This plate presses one lining against a reel's drag rotor and drives it from the spool shaft. Datum: the lining's seat; plus is away from the rotor.

- Shaft: 12 mm, with four flats 10 mm across from 0 to +8. Its shoulder at +8 pushes with 880 N; torque is 8.9 N m.
- Spool bearing: starts at +8.3. At free spool the plate pushes its inner ring only, inside 14.5 mm diameter.
- Spool recess: 77.4 mm across, 3.2 mm deep at the rim and 4.7 mm near the centre, where a 21 mm bore continues.
- Lining: 58 to 76 mm across, 0.8 mm thick. The rotor behind it is 3 mm thick with a 56 mm bore.
- Opposite plate: lining seat at -4.6, with a central boss up to -3.7. Two 6 × 10 mm dowels at radius 20 mm, fixed in our plate, take half the torque to it and must reach to -7.
- Release spring: 15 mm outside, seated at 0.

Damp, salty air; 1,500 a year.

Torque comes in at the middle and leaves at the rim and the dowels, so the plate is thick inside and thin outside. It is turned from 316 stainless, which stands the damp without a coating: 2.5 mm at the 76 mm rim, rising to 4 mm at a 20 mm hub.

The hub runs 8 mm along the shaft. Its square hole, 10.1 mm across, carries 8.9 N m at about 38 MPa mean on the flats. The shaft's shoulder bears on what the square leaves, about 16 mm², at 54 MPa. The last 0.3 mm of the hub is only 14 mm across, so it touches the bearing's inner ring alone.

On the rotor's side a boss 50 mm across and 3.1 mm high passes through the rotor's bore. It holds the dowels over 6.1 mm of length, so they don't tilt under 111 N each, and leaves 0.6 mm to the opposite boss for wear. A 16 mm pocket in it takes the release spring.

The part in FreeCAD (millimetres):

```python
"""Inner drag plate."""

import FreeCAD as App
import Part
from FreeCAD import Vector

EDGE = 0.3
COLLAR_D = 14
DRAG_D = 76
DRAG_RIM = 2.5
DRAG_BACK = 4
DRAG_L = 8
DRAG_HUB_D = 20
PIN_BOSS_D = 50
INNER_BOSS = 3.1
RELEASE_D = 15
DRIVE_PIN = (6, 10)
DRIVE_PINS = [(0, 20), (0, -20)]
PLATE_HOLE = (12.1, 10.1)


def plate_square():
    d, across = PLATE_HOLE
    square = Part.makeBox(across, across, DRAG_L, Vector(-across / 2, -across / 2, 0))
    return square.common(Part.makeCylinder(d / 2, DRAG_L))


profile = [
    (0, 0),
    ((RELEASE_D + 1) / 2, 0),
    ((RELEASE_D + 1) / 2, -INNER_BOSS),
    (PIN_BOSS_D / 2, -INNER_BOSS),
    (PIN_BOSS_D / 2, 0),
    (DRAG_D / 2, 0),
    (DRAG_D / 2, DRAG_RIM),
    (DRAG_HUB_D / 2, DRAG_BACK),
    (DRAG_HUB_D / 2, DRAG_L - EDGE),
    (COLLAR_D / 2, DRAG_L - EDGE),
    (COLLAR_D / 2, DRAG_L),
    (0, DRAG_L),
    (0, 0),
]
wire = Part.makePolygon([Vector(r, 0, z) for r, z in profile])
plate = Part.Face(wire).revolve(Vector(0, 0, 0), Vector(0, 0, 1), 360)

pin_holes = [
    Part.makeCylinder(
        (DRIVE_PIN[0] - 0.03) / 2,
        INNER_BOSS + DRAG_BACK,
        Vector(x, y, -INNER_BOSS),
    )
    for x, y in DRIVE_PINS
]

result = plate.cut(plate_square())
for pin_hole in pin_holes:
    result = result.cut(pin_hole)

Part.show(result)
```
